- Top of a welded wall bracket that carries a robot arm.
- Datum: the wall's face, the bracket's centreline and its top plane.
- A 10 mm back plate lies on the wall. Two side cheeks have their inner faces at ±94 mm. They end 307 mm from the wall, with a 14 mm radius at the upper corner and a front edge 139 mm high.
- On top sits a thick aluminium plate with M10 threads 63 and 253 mm from the wall, at ±64 mm. Its screws come from below.
- The arm's cable rises through a 50 mm bore in that plate, 213 mm from the wall.
- Load: 430 N downward and 400 N m in any direction.
- The bracket's front end must be closed.
- Yearly need: 200.

One folded plate does two jobs: it is the seat for the arm's plate, and it closes the front. Laser-cut and folded from 6 mm S235, it needs no weld across the outer edge.

It is 188 mm wide and fits between the cheeks, so their seams can lie underneath and the seat stays flat. The front is folded down to 139 mm with an 8 mm inside radius. That makes 14 mm outside, the same as the cheeks' corners, and ties the cheeks together at their free end.

Four 11 mm holes take the M10 screws. The worst moment across their 128 mm spacing is 400 / 0.128 / 2 = 1.6 kN a screw, which is little for M10. The cable hole is 60 mm, so its edge stays 5 mm behind the bore above and can't chafe the cable.

The model, in build123d:

```python
"""Bracket top. Lies between the cheeks, and is folded down at their end.
The wall's face is at x = 455, the bracket's centreline at y = 0 and its top plane at z = 851."""

from build123d import *

DOWN = (Align.CENTER, Align.CENTER, Align.MAX)
CUT = Mode.SUBTRACT
SIDES = (1, -1)
CLEARANCE = {2: 2.4, 2.5: 2.9, 3: 3.4, 4: 4.5, 5: 5.5, 6: 6.6, 8: 9, 10: 11, 12: 13.5, 16: 17.5}
WALL_OUT = 455
BRACKET_T, BRACKET_BACK_T, BRACKET_W, BRACKET_END, BRACKET_TOP = 6, 10, 200, 762, 851
BRACKET_ROOT = WALL_OUT + BRACKET_BACK_T
BRACKET_TIP_Z = 712
BRACKET_R = 14
ADAPTER_BORE = 50
ADAPTER_SCREWS = [(x, s * 64) for x in (-150, 40) for s in SIDES]
BASE_X = 668


def strip(points, thickness, radii):
    """The section of a folded sheet, from its middle line and its inside radii."""
    points = [Vector(p) for p in points]
    ways = [(b - a).normalized() for a, b in zip(points, points[1:])]
    radii = radii if isinstance(radii, tuple) else (radii,) * (len(points) - 2)
    lefts = [Vector(-w.Y, w.X) for w in ways]
    mitres = [lefts[0], *((a + b) / (1 + a.dot(b)) for a, b in zip(lefts, lefts[1:])), lefts[-1]]
    rims = {s: [p + m * (s * thickness / 2) for p, m in zip(points, mitres)] for s in SIDES}
    face = Face(Wire.make_polygon(rims[-1] + rims[1][::-1]))
    for k, radius in enumerate(radii):
        inside = 1 if ways[k].cross(ways[k + 1]).Z > 0 else -1
        for s in SIDES:
            face = face.fillet_2d(radius + thickness * (s != inside), [face.vertices().sort_by_distance(rims[s][k + 1])[0]])
    return face


def drill(places, diameter, depth):
    with Locations(*places):
        Cylinder(diameter / 2, depth, align=DOWN, mode=CUT)


def front_at(y):
    """A sketch plane across y, with x to the right and z up; it looks toward -y."""
    return Plane.XZ.offset(-y)


t = BRACKET_T
top, end = BRACKET_TOP - t / 2, BRACKET_END - t / 2
with BuildPart() as plate:
    extrude(front_at(0) * strip([(BRACKET_ROOT, top), (end, top), (end, BRACKET_TIP_Z)], t, BRACKET_R - t), BRACKET_W / 2 - t, both=True)
    drill([Pos(BASE_X, 0, BRACKET_TOP)], ADAPTER_BORE + 10, t)
    drill([Pos(BASE_X + x, y, BRACKET_TOP) for x, y in ADAPTER_SCREWS], CLEARANCE[10], t)

result = plate.part
```
